- Two of these in each robot arm, so 1000 a year. Each holds a small servo motor across the forearm.
- Datum: the motor's axis and front face.
- Motor: 40 mm square, up to 0.62 kg and 82 mm long. It has a 30 mm pilot, 2.5 mm high, and two flange holes for M3 on a 46 mm circle, on one diagonal.
- The motor hangs through a window in the forearm's side. The window is 43 mm high and runs on along the arm past the motor.
- The side has four M3 threads, 51 mm apart across the arm and 20 mm apart along it.
- The motor must slide 3 mm along the arm to tension its belt.
- The belt runs from 5 mm in front of the motor's face and pulls with up to 18 N.
- The space is sealed and dry.

The window is open along the arm, so the plate can only rest above and below it. I make it 59 mm across the arm, which gives an 8 mm land on each edge of the 43 mm window, and 43 mm along it.

The blank is laser cut from 3 mm S235, drilled and tapped in a jig and zinc plated. At 3 mm it stays 2 mm under the belt and still gives the motor's two M3 screws six turns of thread.

The slots are on the side's 51 × 20 mm pattern. They are 3.4 mm wide with 3 mm between end centres, and run along the arm, the way the belt is tightened. The middle hole is 30.3 mm, so the motor's pilot drops in freely.

With threads in the plate, the motor is screwed to it on the bench, and both go in from outside together.

The part in CadQuery (millimetres):

```python
"""Wrist motor plate."""

import cadquery as cq

CLEARANCE = {3: 3.4, 4: 4.5, 5: 5.5, 6: 6.6, 10: 11}
FRAME_40 = dict(pilot=30, circle=46, screws=2, screw=3, plate=3)  # 40 mm servo flange

EARS_40 = (51, 20)
TENSION = 3  # the length by which a slot lets a motor slide

frame = FRAME_40
screw = 3
turn = 90

result = (
    cq.Workplane("XY")
    .rect(59, 43)
    .extrude(frame["plate"])
    .edges("|Z")
    .fillet(4)
    .faces(">Z")
    .workplane(origin=(0, 0, 0))
    .hole(frame["pilot"] + 0.3)
    .faces(">Z")
    .workplane(origin=(0, 0, 0))
    .rarray(*EARS_40, 2, 2)
    .slot2D(TENSION + CLEARANCE[screw], CLEARANCE[screw], turn)
    .cutThruAll()
    .faces(">Z")
    .workplane(origin=(0, 0, 0))
    .polarArray(frame["circle"] / 2, 45, 360, frame["screws"])
    .hole(frame["screw"])
)
```
